This piece closes the rear of a servo motor and carries the shaft's rear bearing; z runs forward from the motor's flange face. It meets a 130 square frame at z = -101, with a 120 H7 bore and corners recessed to 43 from the axis, and four M5 bolts at (35, 58) and its quarter turns. The bearing, 47 x 14, lies from z = -98 to -84, must slide, and has a wave washer 2 high behind it; it brings 950 N across and 130 N along. A coupling hub 30 across, already on the shaft, must pass through. An encoder sits at z = -106 on a 66 pilot 3.8 long, sealed by a ring 68 to 72 across, with M4 screws at (26, 34) and its quarter turns reaching 4.5 in. Winding links end at z = -95.6, and lacing posts at -97, at 15 degrees and every 30 on. The rotor's hollow end, 56 in bore, turns round the bearing's front and reaches back to z = -86. IP65, about 100 °C, 20,000 a year.

The bracket has to hold two pilots and a bearing true to one axis, in a plate with little depth. I die-cast it in A380 and turn the fits from both sides.

The plate is 4 thick, with a raised pad for the encoder. A boss 54 across leaves 3.5 of wall round the bearing and clears the rotor by 0.9 a side, and six ribs tie it to the pilot. They lie between the lacing posts and end at z = -96.4, 0.8 behind the links. The bearing's pocket is a sliding fit and ends in a lip of 36 bore: the 30 hub passes, and the washer still has a face to push on.

The frame pilot carries an O-ring groove. The encoder's screws lie outside its sealing ring, so their holes are blind, with 6 of thread; small bosses inside give them depth.

The model, in FreeCAD:

```python
"""Rear bracket."""

import FreeCAD as App
import Part
from FreeCAD import Vector
from math import radians, sin, sqrt, tan

STOCK = 0.5  # left on cast faces that are machined
CORE_DRAFT = 2
RIBS, RIB_T = 6, 2.4  # how many, and their thickness at the crest
QUARTERS = (0, 90, 180, 270)
SQUARE = 130
SEAM = 0.5
FRAME_REAR = -101
RECESS_AT, RECESS_R, LOBE_R = 43, 12, 1.5
BOLT_AT = (35, 58)
BOLT_HOLE_D = 5.8
REGISTER_D = 120
PILOT_PLAY = 0.04
CORD_GROOVE_W = 2
CORD_GROOVE_DEPTH = 1.15
PLATE_REAR, PAD_Z, PLATE_EDGE_R = -105, -106, 1
REAR_PILOT_END, REAR_GROOVE_Z = -95, -98
SEAT_D, SEAT_Z, REAR_BOSS_D, REAR_LIP_D = 66, -102, 54, 36
PAD_THREAD_L, PAD_DRILL_L = 6, 7.5  # blind, since they lie outside the O-ring
SEAT_PLAY = 0.02
REAR_BEARING, REAR_BEARING_Z = (20, 47, 14), -98  # 6204
WAVE_H = 2
OCTAGON, OCTAGON_FLAT = 78, 56
ENCODER_SCREW_AT = (26, 34)
HALF = SQUARE / 2
REAR_SHOULDER_Z = REAR_BEARING_Z + REAR_BEARING[2]
ORIGIN, AXIS_Z = Vector(0, 0, 0), Vector(0, 0, 1)


def turned(point, angle):
    v = App.Rotation(AXIS_Z, angle).multVec(Vector(point[0], point[1], 0))
    return (v.x, v.y)


BOLTS = [turned(BOLT_AT, a) for a in QUARTERS]
ENCODER_SCREWS = [turned(ENCODER_SCREW_AT, a) for a in QUARTERS]


def rounded(points):
    """A polygon; a third number is the radius of that corner."""
    places = [Vector(p[0], p[1], 0) for p in points]
    count = len(points)
    corners = []
    for i, point in enumerate(points):
        corner = places[i]
        if len(point) < 3:
            corners.append([corner])
            continue
        radius = point[2]
        back = (places[i - 1] - corner).normalize()
        ahead = (places[(i + 1) % count] - corner).normalize()
        inward = (back + ahead).normalize()
        half_angle = back.getAngle(ahead) / 2
        reach = radius / tan(half_angle)
        middle = corner + inward * (radius / sin(half_angle) - radius)
        corners.append([corner + back * reach, middle, corner + ahead * reach])
    edges = []
    for i, corner in enumerate(corners):
        if len(corner) == 3:
            edges.append(Part.Arc(*corner).toShape())
        edges.append(Part.LineSegment(corner[-1], corners[(i + 1) % count][0]).toShape())
    return Part.Wire(edges)


def revolved(points):
    """A section of (radius, z), revolved about Z."""
    section = Part.Face(rounded(points)).rotated(ORIGIN, Vector(1, 0, 0), 90)
    return section.revolve(ORIGIN, AXIS_Z, 360)


def body_outline(z, inset):
    """The square of the body with its four corner recesses, which clear the mounting bolts."""
    side, recess, lobe = HALF - inset, RECESS_AT - inset, LOBE_R - inset
    points = []
    for a in QUARTERS:
        points += [
            (*turned((side, -recess), a), lobe),
            (*turned((side, recess), a), lobe),
            (*turned((recess, recess), a), RECESS_R + inset),
        ]
    return rounded(points).translated(Vector(0, 0, z))


def octagon(z, inset):
    x, y = OCTAGON / 2 - inset, OCTAGON_FLAT / 2 - inset * (sqrt(2) - 1)
    corners = [turned((x, side * y), a) for a in QUARTERS for side in (-1, 1)]
    return rounded([(*corner, 2 - inset) for corner in corners]).translated(Vector(0, 0, z))


def drafted(outline, start, end, draft):
    """An outline drawn from one height to another, narrowing by the draft."""
    inset = abs(end - start) * tan(radians(draft))
    return Part.makeLoft([outline(start, 0), outline(end, inset)], True, True)


def grooved_pilot(bore, play, root, end, groove_z):
    """The outline of a pilot from its shoulder to its chamfered end, with an O-ring groove."""
    r, floor, way = (bore - play) / 2, bore / 2 - CORD_GROOVE_DEPTH, 1 if end > root else -1
    near, far = groove_z - way * CORD_GROOVE_W / 2, groove_z + way * CORD_GROOVE_W / 2
    return [(r, root), (r, near), (floor, near), (floor, far), (r, far), (r, end - way * 0.8), (r - 0.5, end)]


def rib_flank(z, crest):
    """Half the thickness of a rib at a height."""
    return RIB_T / 2 + (crest - z) * tan(radians(CORE_DRAFT))


def drafted_rib(inner, outer, crest, root):
    """A radial rib along +X, RIB_T thick at its crest."""
    high, low = crest + 1, root - 1
    top, bottom = rib_flank(high, crest), rib_flank(low, crest)
    section = Part.makePolygon([
        Vector(-HALF, -top, high), Vector(-HALF, top, high),
        Vector(-HALF, bottom, low), Vector(-HALF, -bottom, low), Vector(-HALF, -top, high)])
    wedge = Part.Face(section).extrude(Vector(SQUARE, 0, 0)).toNurbs()
    side_view = Part.makeBox(outer - inner, 4 * RIB_T, crest - root, Vector(inner, -2 * RIB_T, root))
    return wedge.common(side_view).Solids[0]


def along_rib(edge, inner, outer, crest):
    """All of a rib's root but the short edges across its crest."""
    for i in range(RIBS):
        c = App.Rotation(AXIS_Z, -i * 360 / RIBS).multVec(edge.CenterOfMass)
        if inner < c.x < outer and FRAME_REAR < c.z < crest - 0.01 and abs(abs(c.y) - rib_flank(c.z, crest)) < 0.005:
            return True
    return False


REAR_PILOT = grooved_pilot(REGISTER_D, PILOT_PLAY, FRAME_REAR, REAR_PILOT_END, REAR_GROOVE_Z)
REAR_POCKET_R = (REAR_BEARING[1] + SEAT_PLAY) / 2  # the outer ring slides
REAR_BORE = [(REAR_POCKET_R + 0.7, REAR_SHOULDER_Z), (REAR_POCKET_R, REAR_SHOULDER_Z - 1), (REAR_POCKET_R, REAR_BEARING_Z - WAVE_H), (REAR_LIP_D / 2, REAR_BEARING_Z - WAVE_H)]
ENCODER_SEAT = [(SEAT_D / 2 + 0.3, PAD_Z), (SEAT_D / 2, PAD_Z + 0.3), (SEAT_D / 2, SEAT_Z), (REAR_LIP_D / 2, SEAT_Z)]


def rear_casting():
    face, top, floor = FRAME_REAR + STOCK, REAR_PILOT_END + STOCK, REAR_BEARING_Z - WAVE_H + STOCK
    inner, outer, crest = 26, 57, -96.4
    rib = drafted_rib(inner, outer, crest, -101.5)

    casting = drafted(body_outline, face, PLATE_REAR, CORE_DRAFT)
    casting = casting.makeFillet(PLATE_EDGE_R, [e for e in casting.Edges if abs(e.CenterOfMass.z - PLATE_REAR) < 0.01])
    casting = casting.makeChamfer(STOCK + SEAM, [e for e in casting.Edges if abs(e.CenterOfMass.z - face) < 0.01])
    casting = casting.fuse(drafted(octagon, PLATE_REAR, PAD_Z - STOCK, 3 * CORE_DRAFT)).removeSplitter()
    casting = casting.cut(Part.makeCylinder(34, 2 * SQUARE, Vector(0, 0, -SQUARE)))

    # bearing boss, pilot, ribs and screw bosses
    boss = revolved([
        (17.4, floor - 1.5), (17.6, floor), (22.6, floor, 0.8), (23.1, REAR_SHOULDER_Z + STOCK), (REAR_BOSS_D / 2, REAR_SHOULDER_Z + STOCK, 0.8), (27.5, -98.8, 1.5), (36.5, -98.8, 1.5), (39, face),
        (38.5, PLATE_REAR), (34.5, PAD_Z - STOCK), (32.7, PAD_Z - STOCK), (32.4, SEAT_Z - STOCK, 0.8), (17.6, SEAT_Z - STOCK)])
    casting = casting.fuse(boss).removeSplitter()
    pilot = revolved([(53, face - 1), (53, face), (55.6, face, 1), (56, top, 0.8), (60.4, top), (60.6, face, 0.8), (62.5, face), (62.5, face - 1)])
    casting = casting.fuse(pilot).removeSplitter()
    ribs = [rib.rotated(ORIGIN, AXIS_Z, i * 360 / RIBS) for i in range(RIBS)]
    casting = casting.multiFuse(ribs).removeSplitter()
    casting = casting.makeFillet(0.8, [e for e in casting.Edges if along_rib(e, inner, outer, crest)])
    screw_bosses = [Part.makeCone(4.6, 4.2, 5.4, Vector(x, y, face - 1.5)) for x, y in ENCODER_SCREWS]
    return casting.multiFuse(screw_bosses).removeSplitter()


bracket = rear_casting()
bracket = bracket.cut(revolved([(90, FRAME_REAR), *REAR_PILOT, (54, REAR_PILOT_END), (54, -80), (90, -80)]))
bracket = bracket.cut(revolved([(0, -80), (30, -80), (30, REAR_SHOULDER_Z), *REAR_BORE, *ENCODER_SEAT[::-1], (52, PAD_Z), (52, -110), (0, -110)]))
for x, y in BOLTS:
    bracket = bracket.cut(Part.makeCylinder(BOLT_HOLE_D / 2, 40, Vector(x, y, -115)))
for x, y in ENCODER_SCREWS:  # M4
    bracket = bracket.cut(Part.makeCylinder(4 / 2, PAD_THREAD_L + 1, Vector(x, y, PAD_Z - 1)))
    bracket = bracket.cut(Part.makeCylinder(3.3 / 2, PAD_DRILL_L + 1, Vector(x, y, PAD_Z - 1)))

result = bracket
Part.show(result)
```
